A servo motor's rotor carries its magnets on three cores in a row, which together fill 132 mm of shaft. I want one part number for all three, 9,000 a year.

Each core carries eight magnets, evenly spaced. A magnet is 43.5 mm long, 17.2 mm wide and 4.5 mm thick in the middle, with a flat underside and an outer face on a 27.5 mm radius about the shaft. They are bonded on and need locating sideways. The core must conduct their flux.

The shaft seat is 28.03 mm. For each core it has a key 4 mm wide and 20 mm long that stands out 1.5 mm, and all three keys lie in one line. Even so, the magnets of each core must sit 5° round from those of the next, to cancel cogging. Peak torque is 53 N m, shared by the three.

One part has to give three magnet positions on keys that lie in one line. So the core has three keyways. One lies under the middle of a magnet seat and the others are 130° to either side. Three pole pitches are 135°, so moving to the next keyway shifts the magnets by 5°.

Sintered steel carries the flux, and pressing forms ribs and keyways without milling, which pays at 9,000 a year. At 44 mm, three cores fill the 132 mm.

- **Seats:** eight flats, 46 mm across, put 4.5 mm magnets on the 27.5 mm radius. Ribs about 1 mm high leave 17.4 mm between them, 0.2 mm more than a magnet.
- **Bore:** ground to 28 mm and shrunk on with 0.03 mm. Chamfers at both ends lead it on.
- **Keyways:** 1.8 mm deep, which clears the key's top by 0.3 mm.

Should the shrink fit slip, the key sees 17.7 / 0.014 / (16 x 1.5) = 53 MPa.

CAD program (build123d, mm):

```python
"""Rotor core."""

import math
from build123d import *

LEAD = 0.5
CORE_KEY = (4, 20, 2.5, 1.8)
POLES, CORES, CORE_L, CORE_AF, CORE_BORE, SKEW = 8, 3, 44, 46, 28, 5
CORE_D = 51.2  # over the ribs between the magnets
CORE_TURNS = [(1 - k) * (3 * 360 / POLES - SKEW) for k in range(CORES)]  # each core sits on another of its three keyways
MAGNET_W = 17.2
MAGNET_PLAY = 0.2


def facing_up(face):
    return face if face.normal_at().Z > 0 else -face


def outline(points, plane=Plane.XY):
    """A polygon; a third number rounds that corner."""
    with BuildSketch() as flat:
        with BuildLine():
            Polyline(*[p[:2] for p in points], close=True)
        make_face()
        for x, y, radius in (p for p in points if len(p) == 3):
            fillet(flat.vertices().sort_by_distance((x, y, 0))[0], radius)
    return plane * facing_up(flat.face())


def section(points):
    """Half the section of a turned shape, from (diameter, z) corners."""
    return outline([(d / 2, *rest) for d, *rest in points], Plane.XZ)


def hub_keyway(key, bore):
    wide, _, _, deep = key
    with BuildSketch() as flat:
        RectangleRounded(wide, bore / 2 + deep, wide / 12, align=(Align.CENTER, Align.MIN))
    return flat.face()


def core_outline():
    """Eight seats for the magnets, between ribs."""
    with BuildSketch() as flat:
        Circle(CORE_D / 2)
        with PolarLocations(CORE_AF / 2, POLES):
            Rectangle(CORE_D, MAGNET_W + MAGNET_PLAY, align=(Align.MIN, Align.CENTER), mode=Mode.SUBTRACT)
        fillet([v for v in flat.vertices() if math.hypot(v.X, v.Y) > CORE_D / 2 - 0.1], 0.3)
    return flat.face()


def core_bore(bore):
    with BuildSketch() as flat:
        Circle(bore / 2)
        for turn in CORE_TURNS:
            add(hub_keyway(CORE_KEY, CORE_BORE), rotation=-turn)
    return flat.face()


bore = CORE_BORE

mouth = [(0, 0), (CORE_BORE + 2 * LEAD + 0.4, 0), (CORE_BORE + 0.4, LEAD), (0, LEAD)]
with BuildPart() as core:
    extrude(core_outline(), CORE_L)
    extrude(core_bore(bore), CORE_L, mode=Mode.SUBTRACT)
    for face, way in ((0, 1), (CORE_L, -1)):
        revolve(section([(d, face + way * z) for d, z in mouth]), Axis.Z, mode=Mode.SUBTRACT)

result = core.part
```
